The neck of an outdoor animatronic figure is built from two upright steel plates, 5 and 6 mm thick, that face each other 49.5 mm apart. Both are 56 mm wide where they rise from a common foot plate. When a visitor pushes the head sideways, the pair is twisted with up to 125 N m about its upright axis.

Design the piece that ties the two plates together low down, one at the front and one at the back, so that they resist this twist as one. Measured from the top of the foot plate, a crank turns between the plates about a shaft at 167 mm and sweeps a radius of 33 mm. Stay clear of it and leave room for a hand underneath. It sits under a soft cover outdoors, so expect damp. We need 40 a year.

Two separate plates take twist by each bending edgewise. Closed on all four sides, they take it as shear round a box, which is much stiffer. So each piece is a plain web that fills the gap: 49.5 mm wide, with straight edges to weld along.

With the webs about 44 mm apart and the plates' middles 55 mm apart, the box encloses 2,420 mm². The shear flow is 125,000 / (2 × 2,420) = 26 N/mm, or 9 MPa in 3 mm sheet. Strength would allow thinner, but 3 mm welds easily to 5 and 6 mm plate.

The height is 95 mm from the foot plate. The crank comes down to 167 − 33 = 134 mm, so 39 mm stay open below it.

It is a laser-cut rectangle of S235, the same front and back, with one notch and no bends. Primer goes on after welding.

The notch is a drain. Without it, webs, plates and the closed foot plate would make a cup 95 mm deep, where water would stand and rust the neck at its root. So each web has a half-round notch in the middle of its lower edge, 12 mm wide and 6 mm high, which welding and primer must leave open. Beside it 37.5 mm of the web's width remain, and the shear there rises to 9 × 49.5 / 37.5 = 12 MPa, which is still little.

The part in FreeCAD (millimetres):

```python
"""Neck strap. Two of them close the neck's lower part to a box, which takes its twist.

Drawn lying flat: x spans the gap between the plates, and y rises from the top of the foot plate."""

import FreeCAD as App
import Part
from FreeCAD import Vector

NECK_STAY_Z = 36
STRAP_T = 3
STRAP_H = 95
DRAIN_R = 6  # a half-round notch on the foot plate, which lets water out
MOTOR_PLATE_T = 5
SKULL_T = 5
CRANK_T = 15
CRANK_LIFT = 10
BALL_SPACER = 3
LONG_SPACER = 7
NOD_FACE = SKULL_T / 2 + LONG_SPACER - BALL_SPACER - CRANK_T - CRANK_LIFT
GAP = NECK_STAY_Z - NOD_FACE - MOTOR_PLATE_T  # between the plates

strap = Part.makeBox(GAP, STRAP_H, STRAP_T)
drain = Part.makeCylinder(DRAIN_R, STRAP_T + 2, Vector(GAP / 2, 0, -1))
strap = strap.cut(drain).removeSplitter()

result = strap
Part.show(result)
```
